The rear legs of an insect-sized robot don't step; they slide over the floor while the front legs push. Each leg ends in an upright toe and needs a foot that glides and doesn't catch in small gaps.

- Toe: 0.15 mm thick along the body and 0.3 mm wide across it. Its end should lie level with the underside of the foot.
- Attitude: the body stands nose-up by about 9°, so the foot rests on its rear rim.
- Load: up to 34 mN at rest, and landings of up to 0.65 N.
- Friction should be as low as can be had, since the front legs push with only 15 mN together.
- Floors are flat, dry and indoors. The robot turns both ways while it runs.
- The shop cuts to ±0.1 mm and makes 60 of these a year.

Sliding decides this part. I make it a round disc, 1.1 mm across, so that it offers the same rim to the floor whichever way the robot turns. It is cut by laser from 0.15 mm spring steel, which holds its edge on landing. Tumbling takes off the burr, and a PTFE coating on the sole lowers the drag.

The toe goes through a slot in the middle, 0.62 mm long and 0.32 mm wide, with its long side across the body like the toe. The play takes up the laser's scatter and leaves room for glue. The toe can be pushed through until its end is level with the sole. Around the slot 0.24 mm of metal remains at its ends and 0.39 mm at its sides. The coating will wear first at the rear rim.

The model, in build123d:

```python
"""Rear foot."""

from build123d import *

SHEET = 0.15
COAT = 0.02  # allowed for anodising in the robot's aluminium joints; in this steel foot it is extra play
PLAY = 0.15  # for the laser's 0.1, a sheet that is 8% thick and a glue line
SLOT = SHEET + COAT + PLAY
FOOT_D = 1.1
TOE_WIDTH = 0.3


class Slot(SlotOverall):
    """The slot for a toe of that width; its round ends lie beyond the toe's edges."""

    def __init__(self, width, rotation=0, opening=SLOT):
        super().__init__(width + opening, opening, rotation=rotation, mode=Mode.SUBTRACT)


with BuildPart() as foot:
    with BuildSketch():
        Circle(FOOT_D / 2)
        Slot(TOE_WIDTH, rotation=90)
    extrude(amount=SHEET)

result = foot.part
```
